A spacer is wanted between an actuator's screw and its thrust bearings. It slides over the screw's 8 mm neck and fills the nominal 4 mm between a shoulder and the first bearing's inner ring, which is 12.5 mm outside.

The shoulder is only 10 mm in diameter, and two ball grooves cut through it almost to the neck. The collar turns with the screw inside a fixed 13 mm hole. A lock nut presses the stack together with about 2,500 N, and the screw's thrust can add 1,780 N. Both faces must be square to the bore, or the bearings tilt. The bearing pair's width varies from set to set, and the screw must still sit in the same place. One per actuator makes 4,000 a year.

The grooves leave only small lands of the shoulder to carry up to 2,500 + 1,780 = 4,280 N. Soft steel could dent there and loosen the stack, so the collar is C45, turned and parted from bar and then hardened to 45 HRC.

Bore and both faces are ground after hardening, which makes them square to each other. The bore is 8.02 mm, a close slide on the neck. The outside is 12 mm: it covers the whole shoulder and most of the inner ring's face, and still clears the fixed hole by 0.5 mm all round.

Length is nominally 4 mm. Collars are ground in graded lengths, and the fitter picks the one that makes up what the bearing pair lacks in width. The edges have 0.3 mm chamfers, which also keep the bore clear of the shoulder's corner.

The model, in CadQuery:

```python
"""Collar."""

import cadquery as cq

LEAD_IN = 0.3
FIXED_BORE = 8
COLLAR_D = 12
COLLAR_L = 4
COLLAR_PLAY = 0.02

result = (
    cq.Workplane("YZ")
    .circle(COLLAR_D / 2)
    .circle((FIXED_BORE + COLLAR_PLAY) / 2)
    .extrude(COLLAR_L)
    .edges("%CIRCLE")
    .chamfer(LEAD_IN)
)
```
